- The washable pad that a floor robot drags behind its wheels to wipe the floor.
- Datum: the robot's centre on the floor, x forward.
- It hangs under a flat carrier, 4 mm above the floor. The carrier is a segment of a circle of radius 173 mm, cut off straight at x = −71. Two skids stand out ahead of that edge, 131 to 158 mm to either side. Their ribs hang 2 mm below the carrier, from x = −69.5 forward.
- Binding tape sewn round the edge adds 3 mm all round. With it the pad may reach a radius of 176 mm.
- Three strips of loop tape, 20 × 140 mm, are sewn on top, centred at (−131, 0) and (−83, ±71).
- Water drips onto it at x = −118, 20 and 75 mm to either side.
- It must stay pressed on the floor by the carrier alone.
- 100,000 a year, plus replacements.

The pad should wipe as wide a strip as the carrier can press, so it takes the same shape: a segment of radius 171 mm with its straight edge at x = −73. With the binding it ends at 174 mm and x = −70, 1 mm past the carrier's segment all round and 0.5 mm short of the skids' ribs.

The fabric is 5 mm thick in a 4 mm gap. The floor squeezes it by 1 mm, a fifth of its thickness, which gives steady contact without a spring. It also leaves room to spread the water from four drip points over about 217 cm².

The front corners are rounded by 4 mm, so that the binding can be sewn round them without a fold.

A flat outline in soft sheet is a job for a steel-rule die, cutting straight from the roll.

CAD program (CadQuery, mm):

```python
"""Mop pad."""

import cadquery as cq

MOP_FRONT = -70
MOP_RADIUS = 174
MOP_CORNER = 7
MOP_THICK = 5
BINDING = 3

front = (
    cq.Workplane("XY")
    .box(190 + MOP_FRONT - BINDING, 380, MOP_THICK, centered=(False, True, False))
    .translate((-190, 0, 0))
)

cloth = (
    cq.Workplane("XY")
    .circle(MOP_RADIUS - BINDING)
    .extrude(MOP_THICK)
    .intersect(front)
    .edges("|Z")
    .fillet(MOP_CORNER - BINDING)
)

result = cloth
```
